At each front corner of a server lift, a castor sits under a raised plate ahead of the frame's leg. This part is the upright web at the outer edge that ties that plate to the leg. Measure from the bottom of the leg's flat end face: the face is 76.2 mm high, a sloping plate runs from its top to a point 35.7 mm ahead and 98.6 mm up, and the castor plate's underside continues level from there to 151.7 mm ahead. The castor's swivel axis is 93.7 mm ahead and 51 mm inboard of the web; its wheel, 102 mm in diameter and 51 mm wide, trails that axis by 28 mm and stands on the floor 42 mm below the datum. Each castor carries about 1.2 kN, and more at sills. The lift is used indoors, and 800 webs are needed a year.

The web has to carry the castor's load back to the leg without entering the wheel's sweep. I cut it by laser from 6.35 mm mild steel plate and weld it in, then powder coat it with the frame.

Its upper edge follows the neighbours: up the leg's end face, along the slope and under the castor plate, so there is weld along the whole line. The lower edge is cut away, because the swivelling wheel passes beneath it. It rises from about 54 mm, 25 mm ahead of the leg, to 94 mm at the tip, and a 20 mm radius eases the inner corner.

The weakest section is there, about 32 mm deep. If the web carried everything alone with the wheel swung forward, 1.2 kN × 109 mm over a section modulus of 1,080 mm³ gives about 120 MPa. The sloping plate shares this, which leaves room for knocks at sills.

CAD program (CadQuery, mm):

```python
"""Gusset."""

import cadquery as cq

T6 = 6.35
T10 = 9.53
TUBE = dict(w=50.8, h=76.2, wall=3.2, r=5)
LEG_Z = 80
LEG_END = 926
LEG_LOW, LEG_TOP = LEG_Z - TUBE["h"] / 2, LEG_Z + TUBE["h"] / 2
FRONT_CASTOR_X = 1026
NOSE_TOP = 150
NOSE_HALF = 58
NOSE_LOW = NOSE_TOP - T10
RISER_RUN = (FRONT_CASTOR_X - NOSE_HALF - LEG_END - T6, NOSE_LOW - LEG_TOP)

tip, top = RISER_RUN[0] + 2 * NOSE_HALF - 3, NOSE_LOW - LEG_LOW

result = (
    cq.Workplane("XY")
    .polyline([(0, 0), (4, 0), (14, 50), (tip, top - 5), (tip, top), (RISER_RUN[0], top), (0, TUBE["h"])])
    .close()
    .extrude(T6 / 2, both=True)
    .edges(cq.selectors.NearestToPointSelector((14, 50, 0)))
    .fillet(20)
    .edges(cq.selectors.NearestToPointSelector((tip, top - 5, 0)))
    .fillet(1)
)
```
